All control units of the vehicle go on one plate, wired on the bench and dropped in complete.

It lies on two lengthwise rails, 40 mm wide, 140 mm to each side of the centre. M6 threads sit in them 215 mm ahead of and behind the middle. The frame leaves 480 mm lengthwise and 500 mm across.

Cases, width × depth in mm: three servo drives 50 × 150, roller drive 36 × 110, distribution block 44 × 70, three contactors 44 × 50, computer 150 × 120, safety controller 68 × 100, converter 50 × 130, fuses 30 × 70, resistor 28 × 50, relay 28 × 28. Each has a 4 mm thick ear, 12 mm deep, at both ends of its depth, and two M4 × 8 screws on a diagonal, near left and far right seen from above, each in the middle of its ear and 8 mm in from the case's side. A 90 × 140 board needs six M3 threads, in two lines 80 mm apart along its length, each with threads at −65, 25 and 65 mm from its middle.

Together they weigh about 6 kg. The drives shed heat through their backs. Leave a cable aisle at least 100 mm wide. 60 a year.

The plate is a chassis and a heat sink in one, so it is aluminium, 5052-H32, and stays bare: paint would hinder the heat from the drives.

At 460 × 480 mm it drops into the frame with 10 mm to spare all round. Four 6.6 mm holes meet the threads in the rails.

The units stand in two banks, with a 120 mm aisle between their ears. The servo drives are 62 mm apart, which leaves 12 mm of air between their cases.

The plate is 5 mm thick. An M4 × 8 screw through a 4 mm ear then has 4 mm of thread, as much as its diameter, and no nuts are needed underneath, where nobody could hold them once the plate is in. There are 28 such threads, and six M3 for the board. Outline and holes are laser-cut in one go, then tapped.

CAD program (CadQuery, mm):

```python
"""Electrical plate."""

import cadquery as cq

CLEAR = {3: 3.4, 4: 4.5, 5: 5.5, 6: 6.6, 8: 9, 10: 11, 12: 13.5}  # clearance holes
SIDES = (-1, 1)
RAIL_Y = 140
PANEL = (460, 480)
PANEL_T = 5
PANEL_BOLT_X = 215
EAR = 12
AISLE = 60  # the cables run down the middle
UNITS = {
    "Servo drive": ((50, 150, 100), 1, (-170, -108, -46)),
    "Roller drive": ((36, 110, 80), 1, (8,)),
    "Bus block": ((44, 70, 50), 1, (60,)),
    "Contactor": ((44, 50, 62), 1, (115, 170)),
    "Computer": ((150, 120, 55), -1, (-120,)),
    "Safety controller": ((68, 100, 76), -1, (0,)),
    "Converter": ((50, 130, 40), -1, (70,)),
}
FUSE, FUSE_AT, RESISTOR, RESISTOR_AT = (30, 70, 34), (140, 200), (28, 50, 16), (140, 158)
RELAY, RELAY_AT, CHARGE_AT = (28, 28, 36), (8, 217), (60, 197)  # precharge relay and charge contactor
IO_AT = (153, -140)
IO_HOLES = [(x, y) for x in (-40, 40) for y in (-65, 25, 65)]


def on(place, points):
    """Points (u, v) moved to a place on the plate."""
    return [(place[0] + u, place[1] + v) for u, v in points]


def ear_holes(case):
    """Two M4 on a diagonal."""
    return [(side * (case[0] / 2 - 8), side * (case[1] + EAR) / 2) for side in SIDES]


def quarter_turn(points):
    return [(-v, u) for u, v in points]


UNIT_SCREWS = [
    hole
    for case, side, xs in UNITS.values()
    for x in xs
    for hole in on((x, side * (AISLE + EAR + case[1] / 2)), ear_holes(case))
]
for case, at in ((FUSE, FUSE_AT), (RESISTOR, RESISTOR_AT), (RELAY, RELAY_AT)):
    UNIT_SCREWS += on(at, quarter_turn(ear_holes(case)))
UNIT_SCREWS += on(CHARGE_AT, ear_holes(UNITS["Contactor"][0]))
IO_FEET = on(IO_AT, IO_HOLES)

result = (
    cq.Workplane("XY")
    .box(*PANEL, PANEL_T, centered=(True, True, False))
    .edges("|Z")
    .fillet(10)
    .faces(">Z")
    .workplane(origin=(0, 0, PANEL_T))
    .pushPoints(UNIT_SCREWS)
    .hole(4)
    .pushPoints(IO_FEET)
    .hole(3)
    .rarray(2 * PANEL_BOLT_X, 2 * RAIL_Y, 2, 2)
    .hole(CLEAR[6])
)
```
